This part closes the back of a 1.1 kg desktop robot over its electronics. Heights z are from the desk, x from the midline, and y forward from the ends of the studs that carry it.

Requirements:
- Four M2.5 studs at x ±24.5, z 215.5 and 273.5. In a backward fall the robot lands on spacers over these studs.
- A stop button at x −4, z 267.8 and a switch at x −12, z 266 stay in reach. Four 3.8 mm cables come out sideways from the board.
- Two of those cables run up the outside at x ±27.6 and must be held near z 243, so that no pull reaches their plugs.
- A display, glass 30 x 14 standing 0.8 off its board, centred at z 291.
- A memory card 11 wide, at x 0, y 23, is drawn downward by finger with this part in place. The fingers take it by a film tab, 8 wide, which turns back under this part and ends behind it.
- Hip brackets turn below z 205.2.
- 100 a year, without dedicated tooling.

Access decides the shape. A window 39 mm wide, from z 212.5 to 271, leaves button and switch open and lets the cables out. At 59 mm overall, a 10 mm strip remains on each side. The strips hold the lower stud holes and, at z 243, a 2.7 mm hole for a tie that goes round the strip's edge and the cable.

The plate is 1.2 mm 5052, laser-cut with a single bend, which suits 100 a year. The display's opening is 30.4 x 14.4 mm, and its glass ends 0.4 mm below the surface, where a fall doesn't reach it.

The bend makes a floor 24.4 mm deep under the electronics, with its underside at z 207, so it clears the hip brackets by 1.8 mm. A notch 20 mm wide and 18 mm deep in its front edge lets the card's tab down and admits a fingertip to the card.

The part in CadQuery (millimetres):

```python
"""Back plate. Its outside lies on y = 0, and y points backward here, so the studs end at y = -1.2. Its floor is notched for a fingertip at the memory card."""

import cadquery as cq

T = 1.2  # the sheet's thickness
BEND = 2 * T
CLEAR_M25 = 2.7
CASE = 11  # from the middle of a hip servo to the face of its case
HORN = 14
ROLL_REACH = 20
KNEE_REACH = 30
LONG_REACH = 50
HOLDER_REACH = 30
SOLE_T = 4
THIGH = LONG_REACH + KNEE_REACH
SHIN = HOLDER_REACH + LONG_REACH
ANKLE_Z = SOLE_T + T + ROLL_REACH
HIP_Z = ANKLE_Z + SHIN + THIGH
HIP_SERVO_Z = HIP_Z + ROLL_REACH + HORN
FLOOR_Z = HIP_SERVO_Z - CASE - T
PI_W = 56
PI_HOLES = [(x, y) for x in (3.5, 61.5) for y in (3.5, 52.5)]
PI_Z = 212
STACK = [(y - PI_W / 2, PI_Z + x) for x, y in PI_HOLES]
BACK_W, BACK_TOP, BACK_WINDOW, BACK_SILL, BACK_LINTEL = 59, 301, 39, 212.5, 271
BACK_FLOOR, CARD_NOTCH = 22, (20, 18)
DISPLAY, DISPLAY_Z = (30, 14), 291
RELIEF_X, RELIEF_Z = 24.2, 243  # the hole in each side strip of the back plate, by which a cable is tied

floor_end = -BEND - BACK_FLOOR

# the bent sheet, with its upper corners rounded
piece = (
    cq.Workplane("YZ")
    .polyline(
        [
            (0, BACK_TOP),
            (0, FLOOR_Z),
            (floor_end, FLOOR_Z),
            (floor_end, FLOOR_Z + T),
            (-T, FLOOR_Z + T),
            (-T, BACK_TOP),
        ]
    )
    .close()
    .extrude(BACK_W / 2, both=True)
)
piece = piece.edges(cq.selectors.NearestToPointSelector((0, -T, FLOOR_Z + T))).fillet(BEND - T)
piece = piece.edges("|X and >Y and <Z").fillet(BEND)
piece = piece.edges("|Y and >Z").fillet(2)

# the openings in the upright plate
window = (
    cq.Workplane("XZ", origin=(0, 0, (BACK_SILL + BACK_LINTEL) / 2))
    .rect(BACK_WINDOW, BACK_LINTEL - BACK_SILL)
    .extrude(T)
    .edges("|Y")
    .fillet(0.6)
)
display = (
    cq.Workplane("XZ", origin=(0, 0, DISPLAY_Z))
    .rect(DISPLAY[0] + 0.4, DISPLAY[1] + 0.4)
    .extrude(T)
)
holes = (
    cq.Workplane("XZ")
    .pushPoints(STACK + [(side * RELIEF_X, RELIEF_Z) for side in (-1, 1)])
    .circle(CLEAR_M25 / 2)
    .extrude(T)
)

# the notch in the floor
notch = (
    cq.Workplane("XY", origin=(0, floor_end, FLOOR_Z))
    .rect(CARD_NOTCH[0], 2 * CARD_NOTCH[1])
    .extrude(T)
    .edges("|Z")
    .fillet(4)
)

result = piece.cut(window).cut(display).cut(holes).cut(notch)
```
